Pressure in a steam chamber must push a small rod upward, so that the lid can't be unscrewed. We need the flexible wall between steam and rod, 600 a year.

Work from the lower face of the lid's boss. A 40 mm bore goes up 16 mm from it, and round the bore is a seat, 50 mm across and 1.2 mm deep. A flat cover with steam holes closes both from below and lies on the face. The rod ends in a flat foot, 28 mm across and 4 mm high, whose underside rests 1.2 mm above the face. It rises 5 mm.

At 0.1 bar the part must push with at least 8.5 N to hold the rod up. It then sees up to 0.22 MPa at 134 °C every cycle. No steam may pass, and the part must not pull the rod back.

A flat membrane would have to stretch across the 6 mm between foot and bore to rise 5 mm, and would pull the rod back. I mould a fold into it instead. It stands up in that gap, 0.8 mm thick, and rolls as the foot moves: its crest is 9.3 mm above the face when the rod is up, and 6.8 mm when it is down. Between bore and risen foot the straight distance is about 8 mm, and the fold holds far more rubber than that, so it never pulls tight.

The working diameter is midway between foot and bore, 34 mm. At 0.1 bar that gives 0.01 MPa × 908 mm² = 9.1 N.

The part passes all of that on only if the fold is relaxed when the rod is up. In a fold moulded for the lowered rod, the rubber that rolls over the crest is strained round the ring by about a tenth. In soft silicone of 1.5 MPa modulus, with some 870 mm³ in the roll, that stores ½ × 1.5 × 0.1² × 870 = 6.5 N mm, and pulls back with about 2 × 6.5 / 5 = 2.6 N at full rise. Some 6.5 N is left, 2 N short of the need. So I mould the fold in its risen shape, with the disc 5 mm above the face. It is then relaxed when the rod is up, and the full 9.1 N counts. I don't make its wall thinner than 0.8 mm, because at 0.22 MPa the crest, about 2.4 mm in radius, already carries 0.22 × 2.4 / 0.8 = 0.7 MPa. When the rod is down, the fold pushes up with about 2.6 N. The spring above the foot, squeezed 9.2 mm when the rod is up and 4.2 mm at rest, still presses down with about 8.5 × 4.2 / 9.2 = 3.9 N there.

Under the foot is a flat disc 1.2 mm thick, which fills the height below it when the rod is down. The outer flange, 47 mm across, is 1.5 mm thick in the 1.2 mm seat. The cover squeezes it by 0.3 mm, a fifth of its thickness, and it can spread 1.5 mm outward. Silicone takes the steam, and compression moulding gives the thin fold in one piece.

CAD program (build123d, mm):

```python
"""Lock diaphragm."""

from math import radians, sin, tan
from build123d import *

LOCK_SEAT, LOCK_STROKE = (50, 1.2), 5
CREST_RISE = LOCK_STROKE / 2  # the fold rolls, so its crest moves half as far as the disc
# Moulded as it stands when the rod is up
DIAPHRAGM = [(0, LOCK_STROKE), (15, LOCK_STROKE), (15, 6 + CREST_RISE, 2), (19.1, 6 + CREST_RISE, 2), (19.1, 0), (23.5, 0), (23.5, 1.5), (19.9, 1.5),
             (19.9, 6.8 + CREST_RISE, 2.8), (14.2, 6.8 + CREST_RISE, 2.8), (14.2, LOCK_STROKE + LOCK_SEAT[1]), (0, LOCK_STROKE + LOCK_SEAT[1])]


def path(points, close=False):
    """Straight lines through (x, y), rounded where a point has a radius as its third number."""
    edges, ends = [], [Vector(*p[:2]) for p in points]
    for i, p in enumerate(points):
        if len(p) == 2:
            edges.append([ends[i]])
            continue
        a, b = ((ends[k % len(ends)] - ends[i]).normalized() for k in (i - 1, i + 1))
        half = radians(a.get_angle(b)) / 2
        edges.append([ends[i] + a * p[2] / tan(half), ends[i] + (a + b).normalized() * p[2] * (1 / sin(half) - 1), ends[i] + b * p[2] / tan(half)])
    lines = [Edge.make_line(a[-1], b[0]) for a, b in zip(edges, edges[1:] + edges[:close])]
    return Wire(lines + [Edge.make_three_point_arc(*e) for e in edges if len(e) == 3])


def shape(points):
    return Face(path(points, True))


def turned(profile, mode=Mode.ADD):
    revolve(Plane.XZ * shape(profile), Axis.Z, mode=mode)


with BuildPart() as diaphragm:
    turned(DIAPHRAGM)

result = diaphragm.part
```
